In a mechanical singing bird, a brass whistle tube 9 mm across lies level above a wooden deck, soldered into an air chest at its far end; its near end needs holding. A valve rod 2 mm across slides beside it and needs guiding at the same place. From a datum where an M2.5 bolt comes up through the deck, the rod's axis lies 5 mm to the side and the tube's 13.5 mm, both 7.5 mm above the deck. Cams turning overhead leave 16 mm of height. Forces are below 1 N, and 100 are needed a year.

One small upright plate holds both tube and rod, so their spacing is fixed by two holes and not by assembly. It is cut on the laser from 6 mm brass plate, then drilled and tapped. The thickness gives the bolt's thread 1.75 mm of metal on each side, and a foot that stands upright on the deck.

The tube's hole is 9.1 mm, so the plate slips on after the far end has been soldered. The rod's is 2.1 mm, free enough for a valve that closes under a light spring. Between the two there is 2.9 mm of brass, and about the same under the tube.

A single bolt will do, because the tube itself keeps the plate from turning. Its thread is 4 mm deep, in a part of the plate clear of both holes. The top is 14.5 mm above the deck, under the cams, with its corners rounded.

The part in CadQuery (millimetres):

```python
"""Whistle stay, drawn flat: y is the height above the deck, and z runs along the tube. The bolt comes up at x = -3, z = 3."""

import cadquery as cq

SEAM = 0.1  # play of the tube and of the rod in their holes
PITCH = {2: 0.4, 2.5: 0.45, 3: 0.5, 5: 0.8}  # ISO metric coarse
FOOT_H = 15
BOTTOM_T = 6
WALL_FOOT = FOOT_H + BOTTOM_T
RUNNER_H = 32
DECK_T = 9
DECK_FOOT = WALL_FOOT + RUNNER_H
DECK = DECK_FOOT + DECK_T
CAM_T = 2
NOTE_Y = 3
WHISTLE_Y = 10.5
WHISTLE_Z = 69.5
WHISTLE_D = 9
STEM_D = 2
STEM_Y = NOTE_Y - CAM_T / 2
STAY_T = 6
STAY_SCREW_Y = -3


def tap(size, at, depth):
    """A blind tapped hole, drilled three pitches deeper than its thread."""
    foot = cq.Workplane("XZ", origin=at)
    thread = foot.circle(size / 2).extrude(-depth)
    core = foot.circle((size - PITCH[size]) / 2).extrude(-(depth + 3 * PITCH[size]))
    return thread.union(core)


AXIS_H = WHISTLE_Z - DECK

piece = (
    cq.Workplane("XY", origin=(STAY_SCREW_Y - 3, 0, 0))
    .box(WHISTLE_Y + 7 - (STAY_SCREW_Y - 3), AXIS_H + 7, STAY_T, centered=False)
    .edges("|Z and >Y")
    .fillet(5)
)
whistle = cq.Workplane("XY").center(WHISTLE_Y, AXIS_H).circle((WHISTLE_D + SEAM) / 2).extrude(STAY_T)
stem = cq.Workplane("XY").center(STEM_Y, AXIS_H).circle((STEM_D + SEAM) / 2).extrude(STAY_T)

result = piece.cut(whistle).cut(stem).cut(tap(2.5, (STAY_SCREW_Y, 0, STAY_T / 2), 4))
```
